This gear takes the torque of a bicycle's hub motor from the rotor to three planets, at up to 713 rpm: 3.5 N m rated and 9.5 N m for starting. The acetal planets have 36 teeth of module 1 with a 20° pressure angle and a profile shift of -0.15, which leaves them room to grow, are 20 mm wide, and turn about centres 28.5 mm from the axis. Counting from their far end, the steel rotor hub begins at 21 mm and offers a bore of 17.96 mm, 9 mm deep. A fixed 14 mm axle runs through the middle and must not be touched. The gears run in grease at up to 70 °C. Ten are needed a year.

A centre distance of 28.5 mm with 36-tooth planets leaves 21 teeth for the sun. At the peak each mesh carries 9.5/0.0105/3 = 302 N, which is about 46 MPa at the root over 20 mm of width. Plain C45 takes that without hardening, and a steel sun leads heat away from the acetal it runs against.

The piece is turned from bar and hobbed. The toothed part is 21 mm long, so it covers the planets fully and ends at the rotor hub. Its 18 mm shank is smaller than the 18.5 mm root circle, so the hob can run out over it.

The shank is 8.5 mm long, stops 0.5 mm short of the bore's open far end and is pressed in 0.04 mm tight. A straight knurl, rolled while the piece is still solid, backs up the press. The 14.5 mm bore clears the axle by 0.25 mm all round and leaves a 2 mm rim under the teeth.

CAD program (FreeCAD, mm):

```python
"""Sun gear.

Z runs along the axle: the planets' far end lies at z = -39, and the rotor hub begins at z = -18.
The shank's straight knurl isn't drawn: DIN 82 RAA, pitch 0.5, from z = -17 to z = -12, behind a plain pilot.
"""

import math
import FreeCAD as App
import Part
from FreeCAD import Vector

LEAD = 0.5  # lead-in chamfer
HUB_MODULE = 1
SUN_Z = 21
HUB_BACKLASH = 0.08
GEAR_LOW = -39
GEAR_W = 20
ROTOR_TOP = 2
SUN_SHANK = 18
CARRIER_SEAT = 14


def sin(angle):
    return math.sin(math.radians(angle))


def cos(angle):
    return math.cos(math.radians(angle))


def polar(radius, angle, z=0):
    return Vector(radius * cos(angle), radius * sin(angle), z)


def turned(profile):
    """A turned piece, revolved from its (radius, height) corners."""
    points = [Vector(r, 0, z) for r, z in profile]
    face = Part.Face(Part.makePolygon(points + points[:1]))
    return face.revolve(Vector(0, 0, 0), Vector(0, 0, 1), 360)


def teeth(module, count, backlash, addendum=1.0, dedendum=1.25, z=0):
    """A 20 degree involute wheel with a tooth on X."""
    pitch_r = module * count / 2
    base, tip, root = pitch_r * cos(20), pitch_r + addendum * module, pitch_r - dedendum * module
    low = max(base, root + 0.25 * module)
    thickness = math.pi / 2 * module - backlash

    def half(r):
        angle = math.acos(min(base / r, 1))
        return math.degrees(thickness / (2 * pitch_r) + math.tan(math.radians(20)) - math.radians(20) - math.tan(angle) + angle)

    step, foot = 360 / count, half(low) + math.degrees(0.2 * module / root)
    mid = (low + tip) / 2
    edges = []
    for k in range(count):
        a = k * step
        edges += [
            Part.LineSegment(polar(root, a - foot, z), polar(low, a - half(low), z)).toShape(),
            Part.Arc(polar(low, a - half(low), z), polar(mid, a - half(mid), z), polar(tip, a - half(tip), z)).toShape(),
            Part.Arc(polar(tip, a - half(tip), z), polar(tip, a, z), polar(tip, a + half(tip), z)).toShape(),
            Part.Arc(polar(tip, a + half(tip), z), polar(mid, a + half(mid), z), polar(low, a + half(low), z)).toShape(),
            Part.LineSegment(polar(low, a + half(low), z), polar(root, a + foot, z)).toShape(),
            Part.LineSegment(polar(root, a + foot, z), polar(root, a + step - foot, z)).toShape(),
        ]
    return Part.Face(Part.Wire(edges))


GEAR_TOP = GEAR_LOW + GEAR_W
ROTOR_LOW, SUN_TOP = GEAR_TOP + 1, ROTOR_TOP - 11
SUN_TIP = HUB_MODULE * (SUN_Z + 2) / 2
SUN = [
    (CARRIER_SEAT / 2 + 0.25, GEAR_LOW),
    (SUN_TIP, GEAR_LOW),
    (SUN_TIP, ROTOR_LOW),
    (SUN_SHANK / 2, ROTOR_LOW),
    (SUN_SHANK / 2, SUN_TOP - 0.5 - LEAD),
    (SUN_SHANK / 2 - LEAD, SUN_TOP - 0.5),
    (CARRIER_SEAT / 2 + 0.25, SUN_TOP - 0.5),
]

wheel = teeth(HUB_MODULE, SUN_Z, HUB_BACKLASH, 1.01, z=GEAR_LOW).extrude(Vector(0, 0, -GEAR_LOW))
sun = turned(SUN).common(wheel).removeSplitter()

result = sun
Part.show(result)
```
